Behind a car's roof lamp lie flat live conductors 0.5 mm thick. This part clamps them to the lamp body, insulates them from the steel roof and receives the loom's plug.

Datum: lamp centre, x across, y rearward.
- Lamp back: 136.4 × 68.4 mm, rounded corners.
- 2 mm studs for holding this part: (0, −20), (±46.1, −20), (17, 4.5), (−37.5, 29.5), (47.5, 29.5).
- Round the last two studs lie the eyes of two 0.6 mm steel latch wires, which this part also clamps.
- Other 2 mm pegs: (17, −6.5), (±38.9, 10), (−3.6, 10), (1.5, −1), (10, −1), (9, 15.5), (17, 15.5), (±46.1, 0), (±46.1, 13).
- Moving legs, 2.6 mm thick, pass through 6.8 to 8.7 mm either side of x 0 and ±42.5, at y 23.7.
- Vents 4 × 16 mm at (±57, 0) and (−24, −6).
- Tabs 2.8 mm wide at x 25.25, y 15.5, 4.5, −1 and −6.5, reaching 9.5 mm behind the lamp back.
- Plug: fits 7 × 30 mm, centred on (25.25, 4.5), grooved at y 10 on its +x side; its latch, on the same side at y 4.5, hooks 4 mm from its front.
- Three 5 W bulbs heat it.
- 60,000 yearly.

Heat and live metal point to PBT with 30 % glass, which insulates and stays stiff when warm. The cover is a 1.6 mm moulded plate, 136 × 68 mm.

Six holes take the studs that are staked over it. Only the one at (17, 4.5) is a close 2.2 mm fit. The other five are 2.5 mm, so that differing shrinkage of the two mouldings can't jam them. Holes of 3 mm simply clear the remaining pegs.

A shroud 10 mm deep surrounds the tabs, which end inside it. Its 7 × 30 mm mouth has a rib at y 10 that enters the plug's groove, so the plug goes in one way round only. A barb 1.2 mm high outside the shroud, with its catch 4 mm from the plate, holds the plug's latch. A window in the plate lets the mould reach under that barb.

Openings 3.6 mm square clear the moving legs, and slots continue the lamp's vents.

The model, in FreeCAD:

```python
"""Lamp cover. Clamps the bars and latch wires to the lamp body, insulates them from the roof, and shrouds the plug's blades

x and y run from the lamp's centre. z = 0 is the plate's face on the bars, 0.5 mm behind the lamp back, and the shroud points to -z.
Only FLOOR, KNEE_Z and CAM_Z are heights from the lens's face; they serve to place the latch wires' studs.
"""

from math import radians, tan
import FreeCAD as App
import Part
from FreeCAD import Vector

DRAFT = 0.6  # of ribs, bosses and bores
RIB_T = 1.3
LENS_W = 141
LENS_H = 73
LENS_R = (28, 22)
BUTTON_Y = 23.7
BUTTON_PITCH = 42.5
FLOOR = -34
BODY_WALL = 1.6
TUB_INSET = 2
STUD_HOLE, LOOSE_HOLE, CLEAR_HOLE = 2.2, 2.5, 3  # a hole that locates, one that leaves room for shrinkage, one that only clears
SHROUD, SHROUD_H, SHROUD_WALL, PLUG_BARB = (7, 30), 10, 1.5, (1.2, 4, 4)  # barb: out, wide, and its catch from the cover
VENTS, VENT_L, VENT_W = [(-57, 0), (-24, -6), (57, 0)], 16, 4
SLIDER_W = 16
WIRE_D = 0.6
WIRE_Y = 3.3
WIRE_FOOT = 5
KNEE_Z = FLOOR + 1
KNEE = 3
CAM_Z = -12.5
EYE_R = (STUD_HOLE + WIRE_D) / 2
ROOT_Y = WIRE_Y + (CAM_Z - KNEE_Z) * tan(radians(KNEE))
BAR_T = 0.5
FINGER_X = 3.6
BLADE, BLADE_W, BLADE_X, BLADE_PITCH = [(-90, 1, 8, 0)], 2.8, 24, 5.5  # 2.8 x 0.5 tabs to DIN 46244, without detent hole
BULB_X = BUTTON_PITCH + FINGER_X
BULB_Y = -9
EARTH_Y, SUPPLY_Y, BRANCH_X, INNER_X = 10, -20, 17, BUTTON_PITCH - FINGER_X
REQUEST_PIN, EARTH_PIN, COURTESY_PIN, SUPPLY_PIN = (EARTH_Y + k * BLADE_PITCH for k in (1, -1, -2, -3))
SWITCHES = [(k * BUTTON_PITCH, BUTTON_Y) for k in (-1, 0, 1)]
BULBS = [(k * BULB_X, BULB_Y) for k in (-1, 0, 1)]
SHROUD_X = BLADE_X + BLADE[0][1] + BAR_T / 2

# stud holes of each bar
BARS = {
    "Supply bar": [*((x, SUPPLY_Y) for x, _ in BULBS), (BRANCH_X, SUPPLY_PIN)],
    "Earth bar": [*((x, EARTH_Y) for x in (-INNER_X, -FINGER_X, INNER_X)), (BRANCH_X, EARTH_PIN)],
    "Courtesy bar": [(1.5, COURTESY_PIN), (10, COURTESY_PIN)],
    "Request bar": [(9, REQUEST_PIN), (BRANCH_X, REQUEST_PIN)],
    "Link bar": [(0, 0), (0, 13)],
}
BAR_STUDS = [(x + dx, y) for name, holes in BARS.items() for x, y in holes for dx in ((-BULB_X, BULB_X) if name == "Link bar" else (0,))]
WIRE_STUDS = [(x + WIRE_FOOT, y + ROOT_Y + EYE_R) for x, y in SWITCHES[::2]]
COVER_STUDS = [(BRANCH_X, EARTH_PIN), *WIRE_STUDS, *((x, SUPPLY_Y) for x, _ in BULBS)]  # these are staked, and the first locates the cover


def outline(width, height, radius=0, z=0):
    """Wire of a centred rectangle, with rounded corners if a radius is given."""
    x, y = width / 2 - radius, height / 2 - radius
    corners = [Vector(x, y, z), Vector(-x, y, z), Vector(-x, -y, z), Vector(x, -y, z)]
    if not radius:
        return Part.makePolygon(corners + corners[:1])
    arcs = [Part.makeCircle(radius, c, Vector(0, 0, 1), 90 * i, 90 * (i + 1)) for i, c in enumerate(corners)]
    edges = []
    for arc, following in zip(arcs, arcs[1:] + arcs[:1]):
        edges += [arc, Part.makeLine(arc.Vertexes[-1].Point, following.Vertexes[0].Point)]
    return Part.Wire(edges)


def drafted(width, height, length, taper, radius=0):
    """Rectangular block along z from the origin, narrowing by the taper."""
    grow = -abs(length) * tan(radians(taper))
    end = outline(width + 2 * grow, height + 2 * grow, radius + grow if radius else 0, length)
    return Part.makeLoft([outline(width, height, radius), end], True, True)


def barb_window():
    """Room under the barb that the plug's latch catches on."""
    return drafted(1.8, PLUG_BARB[1] + 0.6, BODY_WALL + PLUG_BARB[2], -DRAFT).translated(
        Vector(SHROUD_X + SHROUD[0] / 2 + SHROUD_WALL + 0.8, EARTH_PIN, -BODY_WALL - PLUG_BARB[2])
    )


def vent(x, y):
    """Slot along y through the plate."""
    r = VENT_W / 2
    reach = VENT_L / 2 - r
    top = Part.makeCircle(r, Vector(x, y + reach, 0), Vector(0, 0, 1), 0, 180)
    bottom = Part.makeCircle(r, Vector(x, y - reach, 0), Vector(0, 0, 1), 180, 360)
    left = Part.makeLine(top.Vertexes[-1].Point, bottom.Vertexes[0].Point)
    right = Part.makeLine(bottom.Vertexes[-1].Point, top.Vertexes[0].Point)
    return Part.Face(Part.Wire([top, left, bottom, right])).extrude(Vector(0, 0, -BODY_WALL))


def corner_edges(plate, side):
    """Upright edges of the plate on the -y or +y side."""
    return [e for e in plate.Edges if e.BoundBox.ZLength > BODY_WALL / 2 and e.CenterOfMass.y * side > 0]


(w, h), (out, wide, catch) = SHROUD, PLUG_BARB
inset = TUB_INSET + 0.5
plate_w, plate_h = LENS_W - 2 * inset, LENS_H - 2 * inset
cover = Part.makeBox(plate_w, plate_h, BODY_WALL, Vector(-plate_w / 2, -plate_h / 2, -BODY_WALL))
cover = cover.makeFillet(LENS_R[0] - inset, corner_edges(cover, -1))
cover = cover.makeFillet(LENS_R[1] - inset, corner_edges(cover, 1))

openings = []
for at in (*BAR_STUDS, *WIRE_STUDS):
    hole = STUD_HOLE if at == COVER_STUDS[0] else LOOSE_HOLE if at in COVER_STUDS else CLEAR_HOLE
    openings.append(Part.makeCylinder(hole / 2, BODY_WALL, Vector(*at, -BODY_WALL)))
openings += [vent(x, y) for x, y in VENTS]
slider_leg = Part.Face(outline(3.6, 3.6, 0.5)).extrude(Vector(0, 0, -BODY_WALL))  # room for the sliders' legs
openings += [slider_leg.translated(Vector(x + s * (SLIDER_W - 1) / 2, y, 0)) for x, y in SWITCHES for s in (-1, 1)]
blade_slot = Part.Face(outline(1.8, BLADE_W + 0.6)).extrude(Vector(0, 0, -BODY_WALL))
openings += [blade_slot.translated(Vector(SHROUD_X - 0.45, y, 0)) for y in (REQUEST_PIN, EARTH_PIN, COURTESY_PIN, SUPPLY_PIN)]
cover = cover.cut(openings)

# the shroud has a coding rib beside the empty way, so that the plug goes in one way round only, and a barb for the plug's latch
shroud = (
    drafted(w + 2 * SHROUD_WALL, h + 2 * SHROUD_WALL, -SHROUD_H, DRAFT, 0.5 + SHROUD_WALL)
    .cut(drafted(w, h, -SHROUD_H, -DRAFT, 0.5))
    .translated(Vector(SHROUD_X, EARTH_PIN, -BODY_WALL))
)
rib = drafted(2 * RIB_T, RIB_T, -SHROUD_H, DRAFT).translated(Vector(SHROUD_X + w / 2, EARTH_PIN + BLADE_PITCH, -BODY_WALL))
profile = [Vector(x, -wide / 2, z) for x, z in [(-0.5, 0), (out, 0), (out, -1), (-0.5, -4.5), (-0.5, 0)]]
barb = (
    Part.Face(Part.makePolygon(profile))
    .extrude(Vector(0, wide, 0))
    .translated(Vector(SHROUD_X + w / 2 + SHROUD_WALL, EARTH_PIN, -BODY_WALL - catch))
)

result = cover.fuse([shroud, rib, barb]).cut(barb_window()).removeSplitter()
Part.show(result)
```
